- Joins a servo motor to the gearbox at a robot's shoulder and encloses the oil between them. The axis is level.
- Datum: the gearbox's flange face, z = 0, motor toward +z.
- Gearbox: 300 mm flange; 250 mm body standing 10 mm proud of it, with an O-ring at its edge; sixteen M12 on a 276 mm circle. These screws also hold the gearbox to the robot, and go in from the motor's side.
- Motor: 174 mm square, 23 kg, 65 N m peak, with the brake that holds the arm; 114.3 mm spigot, 4 mm high, with an O-ring; four M12 on a 200 mm circle, on the diagonals.
- The motor's input gear reaches 115 mm from its face, and must end 17 mm behind z = 0. Its hub is 51 mm across.
- Oil must be filled and drained here, with the motor in place.
- Dusty, hosed down. 600 a year.

The gear fixes the length: 115 − 17 = 98 mm between the two faces. At 600 a year I sand-cast the piece in iron round one core, then turn both ends so that the 250 and 114.3 mm bores run true to each other.

It starts as a 300 mm flange, 22 mm thick, narrows to a round boss of 121 mm radius, and ends in a square for the motor, which the draft takes from 176 mm at the boss to 173 mm at the face. The square's rounded corners reach only 115 mm from the axis. The M12 heads begin at 129 mm, so a key drops straight onto all sixteen.

Inside, the room is 216 mm wide at the gearbox and closes in toward the motor, which leaves iron for the four threads. Two M16 × 1.5 oil ports sit 103 mm above and below the axis, near the room's edge, for filling and draining.

Two M8 threads in the flange hold the casting on the mill, and later take screws that jack it off its seat. Prop the arm before the motor or the sixteen M12 come out: without the motor's brake, or with the gearbox loose in the robot, the arm falls.

The model, in FreeCAD:

```python
"""Motor adapter."""

import math
import FreeCAD as App
import Part
from FreeCAD import Vector

Z = Vector(0, 0, 1)
SIDES = (1, -1)
DRAFT = 1.5
LEAD_IN = 0.8
PITCH = {8: 1.25, 12: 1.75}
CLEARANCE = {12: 13.5}
OIL_PLUG = (16, 1.5)  # thread and pitch
MOTOR_SQUARE, MOTOR_SPIGOT = 174, 114.3
MOTOR_SCREWS = (200, 4, 12)  # a circle of screws: d, count, size
REDUCER_BODY, REDUCER_FLANGE = 250, 300
REDUCER_SCREWS = (276, 16, 12)
ADAPTER_FLANGE, ADAPTER_BOSS, ADAPTER_LENGTH = 22, (121, 54), 98
ADAPTER_PLUG = 103


def around(screws, z=0):
    """The places of a circle of screws, the first half a pitch off the x axis."""
    d, count, size = screws
    return [App.Rotation(Z, (k + 0.5) * 360 / count).multVec(Vector(d / 2, 0, z)) for k in range(count)]


def spun(points, at=Vector(), up=1):
    """A profile of (radius, height) turned about a vertical axis; up is -1 to point it down."""
    corners = [Vector(r, 0, up * z) for r, z in points]
    section = Part.Face(Part.makePolygon(corners + corners[:1]))
    return section.revolve(Vector(), Z, 360).translated(at)


def tapped(at, size, thread, pitch=0):
    """A drilled hole ends in the drill's point; threads stand at their major diameter."""
    pitch = pitch or PITCH[size]
    d, depth = round(size - pitch, 1), thread + 3 * pitch
    return spun([(0, 0), (size / 2, 0), (size / 2, thread), (d / 2, thread),
                 (d / 2, depth), (0, depth + 0.3 * d)], at, -1)


def cleared(at, size, depth):
    d = CLEARANCE[size]
    return spun([(0, 0), (d / 2, 0), (d / 2, depth), (0, depth + 0.3 * d)], at, -1)


def spot_face(floor, d, depth=6):
    return Part.makeCylinder(d / 2, depth, floor)


def bore(at, out, d, depth):
    """A bore with a lead-in."""
    return spun([(0, 0), (d / 2 + LEAD_IN, 0), (d / 2, -LEAD_IN), (d / 2, -depth), (0, -depth)], at, out)


def drafted(r, z0, z1):
    """A round slab, drafted upwards."""
    height = z1 - z0
    return Part.makeCone(r, r - height * math.tan(math.radians(DRAFT)), height, Vector(0, 0, z0))


def outline(size, r, z, inset=0.0):
    """A square with rounded corners."""
    half, c, r = size / 2 - inset, size / 2 - r, r - inset
    m = c + r * math.sqrt(0.5)
    edges = []
    for k in range(4):
        turn = App.Rotation(Z, 90 * k)
        a, b, mid, end = [turn.multVec(Vector(x, y, z)) for x, y in [(half, -c), (half, c), (m, m), (c, half)]]
        edges += [Part.LineSegment(a, b).toShape(), Part.Arc(b, mid, end).toShape()]
    return Part.Wire(edges)


def adapter_skin():
    flange = drafted(REDUCER_FLANGE / 2, 0, ADAPTER_FLANGE)
    boss = drafted(ADAPTER_BOSS[0], 10, ADAPTER_BOSS[1])
    boss = boss.makeFillet(4, [e for e in boss.Edges if e.BoundBox.ZMin > ADAPTER_BOSS[1] - 0.1])
    skin = flange.fuse(boss).removeSplitter()
    skin = skin.makeFillet(2, [e for e in skin.Edges if abs(e.CenterOfMass.z - ADAPTER_FLANGE) < 0.1])
    z0, z1 = ADAPTER_BOSS[1] - 6, ADAPTER_LENGTH
    inset = (z1 - z0) * math.tan(math.radians(DRAFT))
    pad = Part.makeLoft([outline(MOTOR_SQUARE + 2, 22, z0), outline(MOTOR_SQUARE + 2, 22, z1, inset)], True, True)
    return skin.fuse(pad).removeSplitter()


def adapter_hollow():
    wide, narrow = 216 / 2, 104 / 2
    return spun([(0, -35), (wide - 1, -35), (wide + 1, 0), (wide, 36), (72, 40), (68, 74), (narrow + 1, 82), (narrow - 1, ADAPTER_LENGTH + 30), (0, ADAPTER_LENGTH + 30)])


ADAPTER_SEATS = [
    bore(Vector(), -1, REDUCER_BODY, 11),
    bore(Z * ADAPTER_LENGTH, 1, MOTOR_SPIGOT, 8)]
ADAPTER_PLUGS = [Vector(0, s * ADAPTER_PLUG, ADAPTER_BOSS[1] - 1) for s in SIDES]
ADAPTER_JACKS = [tapped(Vector(s * REDUCER_SCREWS[0] / 2, 0, ADAPTER_FLANGE), 8, ADAPTER_FLANGE + 3) for s in SIDES]  # they hold it on the mill, then take jacking screws
ADAPTER_HOLES = [
    *ADAPTER_JACKS,
    *(spot_face(p, 20) for p in around(REDUCER_SCREWS, ADAPTER_FLANGE - 1)),
    *(cleared(p, 12, ADAPTER_FLANGE) for p in around(REDUCER_SCREWS, ADAPTER_FLANGE - 1)),
    *(tapped(p, 12, 21) for p in around(MOTOR_SCREWS, ADAPTER_LENGTH)),
    *(spot_face(p, 24) for p in ADAPTER_PLUGS),
    *(tapped(p, OIL_PLUG[0], 22, OIL_PLUG[1]) for p in ADAPTER_PLUGS)]

adapter = adapter_skin().cut(adapter_hollow())
for tool in ADAPTER_SEATS + ADAPTER_HOLES:
    adapter = adapter.cut(tool)

result = adapter.removeSplitter()
Part.show(result)
```
